- Carries one castor of a hospital UV tower out beyond its base.
- Datum: tower axis x = 0, floor z = 0.
- Castor: swivel axis at x = 408; its 58 mm race bears at z = 162; the M12 stem rises 20 mm above that and takes a 10.8 mm nut on a 2 mm washer. The wheel sweeps a 103 mm radius below.
- Base: top face z = 60, with 9 mm holes at x = 271, y = ±26.
- Post: outer face x = 222, 16 mm wide, M8 threads at z = 88 and 116.
- Two upright 80 mm lamp tubes, centred at x = 220, y = ±50, must stay clear.
- Load: 250 N upward at the wheel, up to 40 mm outside the swivel; allow 500 N at thresholds.
- Wiped with disinfectant; feet and trolleys knock it.
- 400 a year.

The arm has to climb over a swinging castor and still reach a post between two tubes. At 400 a year that shape suits a sand casting in A356, milled where it fits.

The leg is 18 mm thick and 80 mm wide, with its outer face at x = 280, about 25 mm clear of the wheel's sweep. A 14 mm rib passes through the 19.8 mm gap between the tubes to the post. Two countersunk M8 screws run through it, and two M8 threads in the foot take the base.

The top is 20 mm thick. With 500 N at x = 448, the moment where the 10 mm root radius ends is 79 N·m. Over 5,330 mm³ that gives about 15 MPa.

The 20 mm stem fixes the head. A well 12 mm deep above and a 2 mm seat below leave a 6 mm floor, so the stem passes washer and nut by 1.2 mm. The well is 34 mm wide for a socket. Top edges are rounded 3 mm for wiping. Left open, the well can't be wiped: round the nut it leaves a trench 12 mm deep and about 7 mm wide, with no drain, that holds some 7 ml of liquid. So a soft push-in cap closes it once the nut is tight, and pulls out when the castor is changed. Its skirt, 35 mm over its ribs, grips 10 mm deep in the well, and a 40 mm lip lies on the arm's top. The stem stands 2 mm above that top, so the cap's 24 mm hollow reaches 3 mm above it, and its rounded crown, 2 mm thick, stands 5 mm proud. The cap is silicone rubber, which bears disinfectant and the lamps' UV-C well.

The model, in FreeCAD:

```python
"""Arm."""

import math

import FreeCAD as App
import Part
from FreeCAD import Vector

PITCH = {3: 0.5, 4: 0.7, 5: 0.8, 6: 1, 8: 1.25}  # ISO metric coarse
CORE = {3: 2.5, 4: 3.3, 5: 4.2, 6: 5, 8: 6.8}  # tap drills
CLEAR = {3: 3.4, 4: 4.5, 5: 5.5, 6: 6.6, 8: 9}  # clearance holes
RUN_OUT = 3  # a blind hole is drilled so many pitches past its thread
BASE_TOP = 60
POST_FACE = 222
ARM_REACH = 408
ARM_TOP = 180
ARM_T = 20
ARM_W = 80
ARM_HEAD_D = 104
ARM_NECK_R = 25
ARM_ROOT_R = 10
ARM_EDGE = 3
LEG_IN = 262
LEG_OUT = 280
RIB_W = 14  # reaches between the tubes to the post
RIB_ROOT_R = 3
LEG_BOLTS = [88, 116]
LEG_SINK = 18
FOOT_BOLTS = [((LEG_IN + LEG_OUT) / 2, s * 26) for s in (-1, 1)]
FOOT_TAP = 20
STEM_HOLE = 12.5
NUT_WELL_D = 34  # closed by a soft push-in cap over the nut
NUT_WELL_DEPTH = 12
STEM_SEAT_D = 62
STEM_SEAT_DEPTH = 2


def tapped(d, depth, base):
    """A blind tapped hole, upwards from base."""
    thread = Part.makeCylinder(d / 2, depth, base)
    core = Part.makeCylinder(CORE[d] / 2, depth + RUN_OUT * PITCH[d], base)
    return thread.fuse(core)


def arm_plan():
    """The arm from above: rib, neck and round head."""
    head_r = ARM_HEAD_D / 2
    rib_y = RIB_W / 2
    arm_y = ARM_W / 2

    # centre of the neck fillet, tangent to the arm's side and the head
    neck_y = arm_y + ARM_NECK_R
    neck_x = ARM_REACH - math.sqrt((head_r + ARM_NECK_R) ** 2 - neck_y**2)
    t = head_r / (head_r + ARM_NECK_R)
    head_x = ARM_REACH + (neck_x - ARM_REACH) * t
    head_y = neck_y * t
    mid = (math.atan2(-neck_y, ARM_REACH - neck_x) - math.pi / 2) / 2
    neck_mid_x = neck_x + ARM_NECK_R * math.cos(mid)
    neck_mid_y = neck_y + ARM_NECK_R * math.sin(mid)

    # centre of the rib's root fillet
    root_x = LEG_IN - RIB_ROOT_R
    root_y = rib_y + RIB_ROOT_R
    k = RIB_ROOT_R * math.sqrt(0.5)

    def side(s):
        """One side of the outline, from the post to the head."""
        return [
            Part.LineSegment(Vector(POST_FACE, s * rib_y, 0), Vector(root_x, s * rib_y, 0)),
            Part.Arc(
                Vector(root_x, s * rib_y, 0),
                Vector(root_x + k, s * (root_y - k), 0),
                Vector(LEG_IN, s * root_y, 0),
            ),
            Part.LineSegment(Vector(LEG_IN, s * root_y, 0), Vector(LEG_IN, s * arm_y, 0)),
            Part.LineSegment(Vector(LEG_IN, s * arm_y, 0), Vector(neck_x, s * arm_y, 0)),
            Part.Arc(
                Vector(neck_x, s * arm_y, 0),
                Vector(neck_mid_x, s * neck_mid_y, 0),
                Vector(head_x, s * head_y, 0),
            ),
        ]

    post = Part.LineSegment(Vector(POST_FACE, rib_y, 0), Vector(POST_FACE, -rib_y, 0))
    head = Part.Arc(
        Vector(head_x, -head_y, 0),
        Vector(ARM_REACH + head_r, 0, 0),
        Vector(head_x, head_y, 0),
    )
    curves = [post] + side(-1) + [head] + side(1)[::-1]
    return Part.Face(Part.Wire([c.toShape() for c in curves]))


under = ARM_TOP - ARM_T
plan = arm_plan().translated(Vector(0, 0, BASE_TOP))
arm = plan.extrude(Vector(0, 0, ARM_TOP - BASE_TOP))

# under the arm, where the castor swings
room = Part.makeBox(
    ARM_REACH, 2 * ARM_HEAD_D, ARM_TOP, Vector(LEG_OUT, -ARM_HEAD_D, under - ARM_TOP)
)
root = [
    e
    for e in room.Edges
    if abs(e.CenterOfMass.x - LEG_OUT) < 0.01 and abs(e.CenterOfMass.z - under) < 0.01
]
arm = arm.cut(room.makeFillet(ARM_ROOT_R, root))

rim = [
    e
    for e in arm.Edges
    if abs(e.CenterOfMass.z - ARM_TOP) < 0.01 and e.CenterOfMass.x > LEG_OUT
]
arm = arm.makeFillet(ARM_EDGE, rim)

arm = arm.cut(Part.makeCylinder(STEM_HOLE / 2, ARM_T, Vector(ARM_REACH, 0, under)))
arm = arm.cut(
    Part.makeCylinder(
        NUT_WELL_D / 2, NUT_WELL_DEPTH, Vector(ARM_REACH, 0, ARM_TOP - NUT_WELL_DEPTH)
    )
)
arm = arm.cut(Part.makeCylinder(STEM_SEAT_D / 2, STEM_SEAT_DEPTH, Vector(ARM_REACH, 0, under)))

for z in LEG_BOLTS:
    head = Vector(LEG_OUT, 0, z)
    inward = Vector(-1, 0, 0)
    arm = arm.cut(Part.makeCylinder(CLEAR[8] / 2, LEG_OUT - POST_FACE, head, inward))
    arm = arm.cut(Part.makeCone(LEG_SINK / 2, 0, LEG_SINK / 2, head, inward))

for x, y in FOOT_BOLTS:
    arm = arm.cut(tapped(8, FOOT_TAP, Vector(x, y, BASE_TOP)))

result = arm.removeSplitter()
Part.show(result)
```
